This is the moving plate of a holding brake inside a motor. Springs push it onto a friction lining; a magnet pulls it off.

Datum: the magnet's pole face. The poles are rings, 43 to 74 and 104 to 128 across, and pull with 1,950 N. Nine springs on a 116 circle push back with 1,240 to 1,370 N. The lining's ring, 88 to 106 across, starts 7.9 behind the datum. Travel is 0.2 new and 0.39 worn.

Three fixed posts, 8 across, stand on the 116 circle at 30, 150 and 270 degrees and take the plate's 25 Nm. A 41 mm shaft turns through the middle. The housing is bored 132. At 105 degrees a plug 8 wide, from radius 61.7 to 65.3, runs back from the magnet into a socket 12 wide, from radius 59.5 outward, which starts at 8.0.

Up to 140 °C. Yearly need: 3,000.

The plate closes the magnet's circuit, so it needs all the thickness there is. A pull of 1,950 N needs about 2.8 mWb. All of it crosses the ring at 74 diameter: 2.8 / (π x 74 x 7.7) gives 1.6 T. At 6 mm it would be 2 T, and mild steel would be saturated. So I use S235, 7.7 thick, which fills the space to the lining less the 0.2 gap.

It is 128 across, to cover the outer pole, and bored 44, which leaves 1.5 mm round the shaft. Three holes of 8.2 slide on the posts. If one post took all the torque it would see 25 / 0.058 = 430 N, or 7 MPa on the hole.

A notch in the rim, 16 wide down to radius 58, passes the plug and clears its socket as the lining wears.

It is laser cut, the holes are reamed, and both faces are ground, because the gap is only 0.2.

CAD program (build123d, mm):

```python
"""Armature. z = 0 is its face on the lining, and z rises toward the magnet, whose pole face (the brief's datum) is at z = 7.9 with the brake new and applied."""

from math import cos, radians, sin
from build123d import *

BRAKE_D = 128
BRAKE_BORE = 43
ARMATURE_T = 7.7
SLEEVE_PCD = 116
SLEEVE_D = 8
BRAKE_WAY_ANGLE = 105
PLATE_NOTCH = (16, 58, 2)  # width, radius of the floor, and corner radius


def polar(r, angle):
    return r * cos(radians(angle)), r * sin(radians(angle))


def bolt_circle(d, count, start=0):
    return [polar(d / 2, start + 360 * k / count) for k in range(count)]


SLEEVES = bolt_circle(SLEEVE_PCD, 3, 30)


def forward(z):
    """The plane at height z that looks toward the magnet."""
    return Plane.XY.offset(z)


def annulus(outside, bore, z=0):
    with BuildSketch(forward(z)) as sketch:
        Circle(outside / 2)
        Circle(bore / 2, mode=Mode.SUBTRACT)
    return sketch.sketch


def rim_notch(w, floor, r):
    """A notch in the brake's rim, in line with its plug."""
    with BuildSketch() as notch:
        with Locations(Location(polar(floor + w / 2, BRAKE_WAY_ANGLE), BRAKE_WAY_ANGLE)):
            RectangleRounded(w, w, r)
    return notch.sketch


GUIDE_HOLE_D = SLEEVE_D + 0.2
ARMATURE_BORE = BRAKE_BORE + 1

with BuildPart() as armature:
    extrude(annulus(BRAKE_D, ARMATURE_BORE), amount=ARMATURE_T)
    extrude(rim_notch(*PLATE_NOTCH), amount=ARMATURE_T, mode=Mode.SUBTRACT)
    with Locations(*SLEEVES):
        Hole(GUIDE_HOLE_D / 2)

result = armature.part
```
